This tray holds the liquid tank of a spraying drone, with the pump and spray boom below. Datum: the tray's underside, at the tank's centre; x runs across, y forward. 200 a year.

- It rests on two 16 mm tubes along x at y = ±95. M4 bolts at (±120, ±111) hold it.
- The tank, 230 x 260 mm, stands on foam. Its 70 x 56 mm sump hangs through at y = -46, with 1.5 mm rubber edging round the opening, and locates the tank.
- A 25 mm strap passes down at x = ±115, y = 0, over the same edging.
- Pump: M3 at x = -50 and 4, y = 19 and 73.
- Manifold: M4 at (13, 158) and (-13, 134).
- Boom, 10 mm, along x at y = 146, 14 mm below; its clamps take M4 at x = ±112, y = 134 and 158.
- Full, it carries 12 kg, at 3 g in landings. Spray is constant.

One sheet can take the tank above and the pump, manifold and boom below. I use 1.5 mm 5052-H32, which bends without cracking and resists the spray, laser cut, folded and anodised.

A flat 1.5 mm sheet would sag between tubes 190 mm apart under its share of the 12 x 3 x 9.81 = 353 N, so all four edges are turned down to 18 mm below the underside. The side skirts are only 164 mm long: they end 5 mm short of the two tubes and leave the boom free to pass. The corners stay open, so the blank folds without welding.

The sump's window is 74 x 60 mm, which leaves 0.5 mm of play a side inside the edging, so the tank is located both ways without further stops. Slots of 8.5 x 34 mm take the strap and its edging. Four more windows save about 44 g. The base is 264 mm wide and reaches further forward than back, to carry the manifold and boom clamps.

The model, in CadQuery:

```python
"""Tank tray."""

import cadquery as cq

SIDES = (1, -1)
M3, M4 = 3, 4
CLEAR = {M3: 3.4, M4: 4.5}  # ISO 273, medium
SHEET_T, BEND_R = 1.5, 1.5  # sheet thickness and inside bend radius
CLAMP_BOLT_Y = 12
TRAY_X, TRAY_REAR, TRAY_FRONT, TRAY_DROP, TRAY_SKIRT_Y, TRAY_BOLT_X, TRAY_BOLT_Y = 132, 136, 164, 18, 82, 120, 111
TRAY_WINDOWS = [(x * centre, y, wide, deep) for x in SIDES for centre, y, wide, deep in ((78, -47, 56, 56), (60, 132, 60, 40))]
GUARD_T = 1.5
STRAP_SLOT = (8.5, 34)
TANK_W = 230
SUMP = (70, 56, 15)
SUMP_PLAY = 0.5
OUTLET_Y = -46
SUMP_WINDOW = [size + 2 * (SUMP_PLAY + GUARD_T) for size in SUMP[:2]]
PUMP_AT = (-20, 46)
PUMP_FEET_X = (-30, 24)
PUMP_FEET_Y = 27
BOOM_Y = 146
BOOM_CLAMP_X = 112
BLOCK_BOLTS = [(13, 12), (-13, -12)]

BOOM_CLAMPS = [(x * BOOM_CLAMP_X, BOOM_Y) for x in SIDES]
TRAY_BOLTS = [(x * TRAY_BOLT_X, y * TRAY_BOLT_Y) for y in SIDES for x in SIDES]
PUMP_FEET = [(x, y * PUMP_FEET_Y) for x in PUMP_FEET_X for y in SIDES]


def rounded_plate(x, y, wide, deep, radius):
    """A piece of sheet with rounded corners, centred on x, y."""
    return cq.Workplane("XY").center(x, y).rect(wide, deep).extrude(SHEET_T).edges("|Z").fillet(radius)


def folded(edge, drop):
    """The section of a bent sheet that runs out from the edge and turns down."""
    inside = edge + TRAY_LAND + BEND_R
    outer_r = BEND_R + SHEET_T
    return (
        cq.Workplane("XZ")
        .moveTo(edge, 0)
        .lineTo(edge + TRAY_LAND, 0)
        .tangentArcPoint((BEND_R, -BEND_R), relative=True)
        .lineTo(inside, -drop)
        .lineTo(inside + SHEET_T, -drop)
        .lineTo(inside + SHEET_T, -BEND_R)
        .tangentArcPoint((-outer_r, outer_r), relative=True)
        .lineTo(edge, SHEET_T)
        .close()
    )


def tank_tray_base():
    """The tray's flat middle, with everything that is cut out of it."""
    pump_holes = [(PUMP_AT[0] + x, PUMP_AT[1] + y) for x, y in PUMP_FEET]
    block_holes = [(x, BOOM_Y + y) for x, y in BLOCK_BOLTS]
    clamp_holes = [(x, y + side * CLAMP_BOLT_Y) for x, y in BOOM_CLAMPS for side in SIDES]
    base = (
        rounded_plate(0, (TRAY_FRONT - TRAY_REAR) / 2, 2 * TRAY_X, TRAY_FRONT + TRAY_REAR, 6)
        .faces(">Z")
        .workplane(origin=(0, 0, SHEET_T))
        .pushPoints(pump_holes)
        .hole(CLEAR[M3])
        .pushPoints(TRAY_BOLTS + block_holes + clamp_holes)
        .hole(CLEAR[M4])
    )
    base = base.cut(rounded_plate(0, OUTLET_Y, *SUMP_WINDOW, 4))
    for x in SIDES:
        base = base.cut(rounded_plate(x * (TANK_W / 2 - GUARD_T + STRAP_SLOT[0] / 2), 0, *STRAP_SLOT, 1.5))
    for x, y, wide, deep in TRAY_WINDOWS:
        base = base.cut(rounded_plate(x, y, wide, deep, 8))
    return base


TRAY_SKIRTS = [(0, TRAY_X, TRAY_SKIRT_Y), (90, TRAY_FRONT, TRAY_X - 8), (180, TRAY_X, TRAY_SKIRT_Y), (270, TRAY_REAR, TRAY_X - 8)]  # direction, edge, half length
TRAY_LAND = 2  # flat between the edge and a skirt's bend


def make_tank_tray():
    tray = tank_tray_base()
    for angle, edge, half in TRAY_SKIRTS:
        skirt = folded(edge, TRAY_DROP).extrude(half, both=True)
        tray = tray.union(skirt.rotate((0, 0, 0), (0, 0, 1), angle))
    return tray


result = make_tank_tray()
```
